Design the shaft that a handwheel turns to drive a rotary table's 90-tooth wheel. Stations in mm count from the wheel's axis toward the handwheel.

The mesh is module 1.5, 20°, one right-hand start, with centres 80.12 apart; the wheel is 14 wide and 140 across. The worm lies in an oil-filled blind hole that leaves 29 across about the shaft's axis and ends at -22. A sleeve with a reamed 15 bore supports the shaft from 34 to 139. At each end of it sits a thrust bearing, 15 x 28 x 4, and an M15 x 1 nut, 10 long, follows the outer one. The handwheel's 12 bore runs from 155 to 204, against a 12 x 18 x 1.2 washer, with a 4 x 4 x 20 key centred at 170 and an M6 end screw. Wheel torque reaches 60 Nm: 890 N along the shaft and 320 N across it. 1,500 a year.

The worm overhangs its bearing, so bending comes first. Where the journal enters the sleeve it is (320 N x 34 mm + 890 N x 12.5 mm) / 330 mm³ = 67 MPa, which a 15 mm journal carries easily.

The worm is 28 mm outside and 25 mm at the pitch line, leaving 0.5 mm at the nearest side of its hole. Its lead angle of 3.4 degrees locks the drive against the wheel. It is 36 mm long with a bevelled free end. A 27 mm collar behind it backs the inner thrust bearing.

I turn it in one piece from 31CrMoV9 and nitride it, which gives hard flanks with little distortion. The journal is ground to 14.98 mm. The flanks are cut true to it and polished. The thread's relief starts beyond the outer bearing, so the full journal guides every washer. The end stops at 203 mm, 1 mm inside the handwheel's hub, so that the end screw clamps the hub and not the shaft.

CAD program (CadQuery, mm):

```python
"""Worm shaft. The flanks are cut true to the journal, nitrided and polished, in place of thread grinding"""

from math import asin, cos, pi, radians, tan
import cadquery as cq

SLIP = 0.02
EDGE = 0.5
CLOSE = 0.02  # play off a ground journal in a honed or reamed bore
PITCH = {4: 0.7, 5: 0.8, 6: 1, 8: 1.25, 10: 1.5, 15: 1, 30: 1.5}
MODULE = 1.5
PRESSURE = 20
WORM_PD = 25
LEAD_ANGLE = asin(MODULE / WORM_PD)
LEAD = pi * MODULE / cos(LEAD_ANGLE)
WORM_D = WORM_PD + 2 * MODULE
WORM_ROOT = WORM_PD - 2.5 * MODULE
SHAFT_D, WORM_L, NECK_D, COLLAR_D, COLLAR_S = 15, 36, 20, 27, (26, 30)
THRUST_T = 4
NOSE_S = 139
SHAFT_NUT_S = NOSE_S + THRUST_T
END_D = 12
HAND_S = 155
END_S = 203
END_TAP = 13
SUPPORT_T = 1.2
SHOULDER_S = HAND_S - SUPPORT_T
KEY_W = 4
KEY_L = 20
KEY_S = 170
KEY_IN_SHAFT = 2.5


def step(d, z0, z1, c0=0, c1=0):
    """One diameter of a turned outline, with its chamfers (negative in a bore)."""
    return [(d - 2 * c0, z0)] * bool(c0) + [(d, z0 + abs(c0)), (d, z1 - abs(c1))] + [(d - 2 * c1, z1)] * bool(c1)


def pilot_depth(m, depth):
    return depth + 3 * PITCH[m]


def relief(m):
    """Diameter and width of the groove that a thread ends in."""
    return m - 1.5 * PITCH[m], 2 * PITCH[m]


def worm_gap(d):
    """Width of the worm's groove at a diameter."""
    return LEAD / 2 + (d - WORM_PD) * tan(radians(PRESSURE))


RELIEF_D, RELIEF_W = relief(SHAFT_D)
WORM_END = step(WORM_D, -WORM_L / 2, WORM_L / 2, 3) + step(NECK_D, WORM_L / 2, COLLAR_S[0]) + step(COLLAR_D, *COLLAR_S)
SHAFT_RELIEF = step(RELIEF_D, SHAFT_NUT_S, SHAFT_NUT_S + RELIEF_W)  # beyond the journal, which guides all four thrust washers
SHAFT_END = (
    step(SHAFT_D - CLOSE, COLLAR_S[1], SHAFT_NUT_S)
    + SHAFT_RELIEF
    + step(SHAFT_D, SHAFT_NUT_S + RELIEF_W, SHOULDER_S, 0, EDGE)
    + step(END_D - SLIP, SHOULDER_S, END_S, 0, EDGE)
)

groove = (
    cq.Workplane("XZ")
    .polyline([(d / 2, side * worm_gap(d) / 2) for d, side in ((WORM_ROOT, -1), (WORM_D + 1, -1), (WORM_D + 1, 1), (WORM_ROOT, 1))])
    .close()
    .sweep(cq.Wire.makeHelix(LEAD, LEAD, WORM_PD / 2), isFrenet=True)
)

outline = [(d / 2, z) for d, z in WORM_END + SHAFT_END]
shaft = (
    cq.Workplane("XZ")
    .polyline([(0, -WORM_L / 2)] + outline + [(0, END_S)])
    .close()
    .revolve(360, (0, 0, 0), (0, 1, 0))
)
for turn in range(-5, 4):
    shaft = shaft.cut(groove.translate((0, 0, (turn + 0.5) * LEAD)))

keyway = (
    cq.Workplane("YZ", origin=(END_D / 2, 0, KEY_S))
    .slot2D(KEY_L, KEY_W, 90)
    .extrude(-KEY_IN_SHAFT)
)
shaft = shaft.cut(keyway)

result = (
    shaft.faces(">Z")
    .workplane(origin=(0, 0, END_S))
    .cboreHole(6 - PITCH[6], 6, END_TAP, pilot_depth(6, END_TAP))
)
```
